A steel bail releases and draws out a small plug-in module, and its bare edges are too thin for a finger. Design the grip that covers them.

All sizes are in mm from the bail's pivot axis, at mid-width. The bar is a strip 2.1 wide, from 1.7 ahead of the pivot to 0.4 behind it, and 0.5 thick, with its middle 9.65 up. Its bends have an outside radius of 2.5 and lead into legs at y 9.4 to 9.9. Below a height of 4.7 the legs widen and must stay free to spring. When shut, the grip rests against two posts whose front faces are 1.05 behind the pivot, at y 6 to 7.6, up to a height of 9.9. The nose beneath reaches 8.0, and its sides are at y 8.5. Beside it, inside the legs, the latch slider's cheeks stand at y 8.65 to 9.15, up to a height of 5.9.

Neighbouring modules limit the width to 22.15. The finger pulls with up to 30 N. Make 50,000 a year.

PA6 moulded over the finished bail can't slide off and needs no assembly. It also has work to do. Even with its ends held, 30 N at the middle of the bare bar would give about 72 N·mm, or 830 MPa in the strip. A tough plastic section, 3.4 wide and 1.8 high round the bar, shares that bending; a pull test must confirm it.

The wall is 0.65 mm above, below, ahead of and behind the strip, which puts the rear face exactly on the posts. The grip wraps the bends too, down to 6.6 above the pivot, which leaves 0.7 over the slider's cheeks and 0.25 beside the nose. Outside the legs it runs on to 5.3, and stops there so that the side plates stay free.

Its width is 22.0 mm, just inside the limit. The underside lies 0.75 above the nose. Outer edges are rounded to 0.6 for the finger. The edges inside the loop, where it pulls, are rounded to 0.3: left sharp, they would press into it with up to 30 N. The rear face stays flat from 9.05 up, so it still bears on the posts, which reach 9.9.

CAD program (CadQuery, mm):

```python
"""Grip."""

import cadquery as cq

SHEET, BEND_R = 0.5, 0.5
BAIL_Y, BAIL_Z, BAR_X = 9.65, 9.65, (-1.7, 0.4)  # from the pivot; y and z: middle of the sheet
BAIL_R = 2
WRAP_Z = 6.6
GRIP_Y, GRIP_Z, GRIP_WALL, GRIP_R = 11, 5.3, 0.65, 0.6
LOOP_R = 0.3  # on the edges inside the loop, where the finger pulls
LEG_Y = BAIL_Y - SHEET / 2

BAR_WIDTH = BAR_X[1] - BAR_X[0]
GRIP_WIDTH = BAR_WIDTH + 2 * GRIP_WALL


def block(width, y, z, radius=0):
    """A block around the bar's middle, from -y to y and from z[0] to z[1], with rounded upper corners."""
    body = cq.Workplane("XY", origin=(sum(BAR_X) / 2, 0, z[0])).box(
        width, 2 * y, z[1] - z[0], centered=(True, True, False)
    )
    return body.edges("|X").edges(">Z").fillet(radius) if radius else body


def make_bail():
    """The bar of the bail and the strips that rise to it."""
    outside = block(BAR_WIDTH, BAIL_Y + SHEET / 2, (0, BAIL_Z + SHEET / 2), BAIL_R + SHEET)
    inside = block(BAR_WIDTH, LEG_Y, (0, BAIL_Z - SHEET / 2), BAIL_R)
    return outside.cut(inside)


grip = block(GRIP_WIDTH, GRIP_Y, (GRIP_Z, BAIL_Z + SHEET / 2 + GRIP_WALL), BEND_R + SHEET + GRIP_WALL)
grip = grip.faces("<X or >X").edges("not <Z").fillet(GRIP_R)
grip = (
    grip.cut(block(GRIP_WIDTH, LEG_Y, (0, WRAP_Z)))
    .cut(block(GRIP_WIDTH, LEG_Y - GRIP_WALL, (0, BAIL_Z - SHEET / 2 - GRIP_WALL), BAIL_R - GRIP_WALL))
    .faces("<X or >X")
    .edges(cq.selectors.BoxSelector((-GRIP_WIDTH, -LEG_Y, WRAP_Z + LOOP_R), (GRIP_WIDTH, LEG_Y, BAIL_Z)))
    .fillet(LOOP_R)
    .cut(make_bail())
)

result = grip
```
